A carriage runs along a machine bed and trails its cables in a drag chain, which lays itself down inside the bed and peels up again. The bed is open below, and this part carries the chain in one 1,200 mm bay. Take the top of the bed's feet as height zero. The feet are 160 mm wide; one is centred 125 mm from the bay's end, the next 1,075 or 1,200 mm from that end. Steel plates stand on both sides, 950 mm apart. The chain is 260 mm wide, runs with its middle 545 mm from one of these plates, and weighs up to 10 kg/m with its cables. Between 380 and 760 mm from that plate the carriage passes 215 mm over the feet, elsewhere 420 mm. Dust and some resin fall in. 30 are needed a year.

The chain needs a smooth floor across the gaps between the feet, up to 915 mm wide, and something to keep it in. A channel does both: laser-cut DC01 sheet with two bends, painted. Flat 2 mm sheet alone would sag over that gap; the two upright walls, 215 mm high, stiffen it lengthwise and stop the chain from wandering out.

The width is 935 mm, which leaves 15 mm in all between the side plates, so the tray drops in without trimming. Its floor lies directly on the feet and is welded to them. That leaves 213 mm under the carriage's lowest part, and the walls stand outside it. The length is 1,198 mm, so neighbouring trays keep a 2 mm gap and length errors don't add up. Both ends are open, so no wall stands across the chain's path; the bends have a 2.5 mm inner radius. One length suits both foot spacings.

The model, in CadQuery:

```python
"""Cable tray: y is up from the top of the feet, z runs along the bed, and x runs across it from the tray's edge, 10 mm from the plate that the chain is measured from."""

import cadquery as cq

TRAY = (935, 215, 1198)
TRAY_T = 2
TRAY_R = 2.5


def make_cable_tray():
    width, height, length = TRAY
    inside = (
        cq.Workplane("XY")
        .box(width - 2 * TRAY_T, height - TRAY_T, length, centered=False)
        .edges("|Z and <Y")
        .fillet(TRAY_R)
        .translate((TRAY_T, TRAY_T, 0))
    )
    return (
        cq.Workplane("XY")
        .box(width, height, length, centered=False)
        .edges("|Z and <Y")
        .fillet(TRAY_R + TRAY_T)
        .cut(inside)
    )


result = make_cable_tray()
```
